In the scoring head of a glass cutter, the spindle that steers the wheel turns in two ball bearings, 12 x 28 x 8 mm, in one 28 mm bore of an aluminium housing, and this part keeps their outer rings 30 mm apart. The lower bearing rests on a lip and a plate holds the upper one down, so the wheel's upward thrust, at most 290 N, passes through the part from ring to ring; the inner rings, 16.8 mm across, turn at up to 500 rpm and must stay free. Each of the 40 machines a year has one.

The part may touch only the standing outer rings, so it is a thin sleeve. The outside is 27.9 mm, a tenth under the bore, so it drops in without force. The inside is 24 mm, which leaves a wall of 2 mm on the outer rings and 3.6 mm of air around the inner ones.

The thrust is small: 290 N on the 110 mm² of end face between the chamfers is 2.6 MPa. Aluminium 6061-T6 is ample, and it grows with the housing when the head warms up, so the bearings stay held alike.

It is turned from bar. The length of 30 mm and the squareness of its ends matter, because they line up the upper bearing. The edges are chamfered 0.3 mm.

The model, in CadQuery:

```python
"""Bearing spacer."""

import cadquery as cq

BEARING_6001_OUTSIDE, BEARING_6001_WIDTH = 28, 8
HOUSING_H = 50


def bush(bore, outside, length, edge=0.5):
    return (
        cq.Workplane("XY", origin=(0, 0, -length / 2))
        .circle(outside / 2)
        .circle(bore / 2)
        .extrude(length)
        .faces("|Z")
        .edges()
        .chamfer(edge)
    )


HOUSING_LIP, HOUSING_LIP_D = 4, 24

result = bush(HOUSING_LIP_D, BEARING_6001_OUTSIDE - 0.1, HOUSING_H - HOUSING_LIP - 2 * BEARING_6001_WIDTH, 0.3)
```
